A rover's body hangs on two of these shafts, one a side, each joining a pair of wheel legs outside to a lever inside and swinging 25° each way. Measured outward from the body's side face, two 20 × 42 × 12 mm ball bearings sit at −64 to −52 and −12 to 0 with a sleeve between, a 3 mm spacer and a 20 mm thick lever with a 20 mm bore and a 6 mm key follow inboard to −87, the inner leg plate begins at +13.5 with a 20.3 mm bore and four countersunk M5 on a 36 mm circle, and the outer plate lies at +43.5 to +48.5 with a hole 15.3 mm across flats. The outer bearing sees 120 N m of bending, the lever 113 N m of twist, and the stack must have no end play; the need is two a year.

Bending and twist meet at the outer bearing. On 20 mm they give 153 MPa and 72 MPa of shear, together about 200 MPa. 6061 yields near 275 MPa, which is thin for a shaft that takes knocks; 7075 yields near 500 and weighs a third of steel. The key agrees: 113 N m at 10 mm radius on a flank of 18 × 3 mm is 209 MPa.

I turn it in one piece with a 50 mm flange, 6 mm thick and tapped for the leg plate's screws, so no key or press fit lies between flange and shaft. A 26 mm collar stops against the outer bearing's inner ring. A sharp corner at the collar's foot would start a crack, just where the bending peaks, so it has a 0.5 mm radius, which still clears the ring's own 0.6 mm corner. Even so the stress there rises about 2.3 times in bending and twice in twist, together to some 430 MPa, which 7075 bears and 6061 would not. At the other end the shaft stops 0.5 mm inside the lever's face, and an M8 thread lets a screw and washer pull lever, spacer, rings and sleeve tight against that collar. The keyway is open at this end, so the key slides in. Two milled flats, 15 mm apart, sit in the outer plate's hole with 0.15 mm of play a side, so they touch only after about 1.3° of turn. The flange's four screws therefore carry all 113 N m, about 1.6 kN each, and the flats catch the legs only if those screws shear or drop out: screws that are merely loose stop the turn at about 0.8°, in their 5.5 mm holes.

CAD program (FreeCAD, mm):

```python
"""Rocker shaft. z runs outboard from its inner end, which lies 86.5 mm inboard of the body's side face.

Places such as LEG_Y, LEVER_Y and STUB_END count from the body's middle, 250 mm inboard of that face.
"""

import math
import FreeCAD as App
import Part
from FreeCAD import Vector

EDGE = 0.5  # lead-in chamfer of turned corners
PITCH = {3: 0.5, 4: 0.7, 5: 0.8, 6: 1.0, 8: 1.25}
KEYWAY = {3: (1.8, 1.4), 4: (2.5, 1.8), 5: (3, 2.3), 6: (3.5, 2.8)}  # DIN 6885, by key width: depth in shaft and in hub
B6004 = (20, 42, 12)
BOX_W = 500
LEG_Y = 281
UPPER_LEG = (35, 25, 2)
APEX_T = 5
APEX_IN, APEX_OUT = LEG_Y - UPPER_LEG[1] / 2 - APEX_T, LEG_Y + UPPER_LEG[1] / 2
STUB_END, STUB_FLATS = 308, 15
PIVOT_FLANGE_D, PIVOT_FLANGE_T, PIVOT_PCD, PIVOT_COLLAR = 50, 6, 36, 26
COLLAR_FILLET = 0.5  # at the collar's foot, inside the bearing ring's own 0.6 corner
CARTRIDGE_L = 64
LEVER_T = 20
LEVER_GAP = 3
LEVER_KEY = (6, 18)
LEVER_Y = BOX_W / 2 - CARTRIDGE_L - LEVER_GAP - LEVER_T
FLIP = App.Placement(Vector(0, 0, 0), App.Rotation(Vector(1, 0, 0), 180))


def half_section(outside, bore=(), z=0, edge=EDGE):
    """Half section of a round piece from z upward. outside and bore are steps (diameter, length); corners that a tool reaches from an end are chamfered."""

    def corners(steps, sign):
        points, at = [], z
        for k, (d, length) in enumerate(steps):
            for beyond, height, way in ((steps[:k][::-1], at, 1), (steps[k + 1:], at + length, -1)):
                c = min(edge, length / 3, abs(d - beyond[0][0]) / 4 if beyond else edge)
                free = d and all(sign * (d - other) > 0 for other, _ in beyond)
                points += [(d / 2 - sign * c, height), (d / 2, height + way * c)][::way] if free and c else [(d / 2, height)]
            at += length
        return points

    total = sum(length for _, length in outside)
    points = [Vector(r, 0, h) for r, h in corners(outside, 1) + corners(bore or [(0, total)], -1)[::-1]]
    return Part.Face(Part.makePolygon(points + points[:1]))


def circle_of(pcd, count, start=45):
    return [(pcd / 2 * math.cos(a := math.radians(start + k * 360 / count)), pcd / 2 * math.sin(a)) for k in range(count)]


def at(points, z=0):
    return [App.Placement(Vector(x, y, z), App.Rotation()) for x, y in points]


def drill(shape, places, d, depth=None):
    """Holes along -z of each place, right through if no depth is given."""
    if depth:
        tool = Part.makeCylinder(d / 2, depth, Vector(0, 0, -depth))
    else:
        reach = shape.BoundBox.DiagonalLength
        tool = Part.makeCylinder(d / 2, 2 * reach, Vector(0, 0, -reach))
    for place in places:
        shape = shape.cut(tool.transformed(place.toMatrix()))
    return shape


def tap(shape, places, m, depth):
    """Blind threads, with the core hole three pitches deeper."""
    shape = drill(shape, places, m, depth)
    return drill(shape, places, round(m - PITCH[m] + 0.01, 1), depth + 3 * PITCH[m])


def shaft_keyway(shape, d, key, z):
    """Round-ended keyway on the +x side, its middle at z."""
    width, length = key
    x, r, h = d / 2 - KEYWAY[width][0], width / 2, (length - width) / 2
    slot = Part.Wire([
        Part.LineSegment(Vector(x, r, z - h), Vector(x, r, z + h)).toShape(),
        Part.Arc(Vector(x, r, z + h), Vector(x, 0, z + h + r), Vector(x, -r, z + h)).toShape(),
        Part.LineSegment(Vector(x, -r, z + h), Vector(x, -r, z - h)).toShape(),
        Part.Arc(Vector(x, -r, z - h), Vector(x, 0, z - h - r), Vector(x, r, z - h)).toShape(),
    ])
    return shape.cut(Part.Face(slot).extrude(Vector(width, 0, 0)))


ROCKER_SHAFT_Y = LEVER_Y + 0.5

d, flange = B6004[0], APEX_IN - PIVOT_FLANGE_T
section = half_section([(d, BOX_W / 2 - ROCKER_SHAFT_Y), (PIVOT_COLLAR, flange - BOX_W / 2), (PIVOT_FLANGE_D, PIVOT_FLANGE_T), (d, STUB_END - APEX_IN)])
shaft = section.revolve(Vector(0, 0, 0), Vector(0, 0, 1), 360)
foot = [e for e in shaft.Edges if isinstance(e.Curve, Part.Circle) and abs(e.Curve.Radius - d / 2) < 0.01 and abs(e.Curve.Center.z - (BOX_W / 2 - ROCKER_SHAFT_Y)) < 0.01]
shaft = shaft.makeFillet(COLLAR_FILLET, foot)
for s in (-1, 1):
    corner = Vector(-d / 2, s * (STUB_FLATS + d) / 2 - d / 2, APEX_OUT - 0.5 - ROCKER_SHAFT_Y)
    shaft = shaft.cut(Part.makeBox(d, d, d, corner))
shaft = drill(shaft, at(circle_of(PIVOT_PCD, 4)), 5)
shaft = shaft_keyway(shaft, d, (LEVER_KEY[0], 2 * LEVER_KEY[1] + LEVER_KEY[0]), 0)
shaft = tap(shaft, [FLIP], 8, 20)

result = shaft
Part.show(result)
```
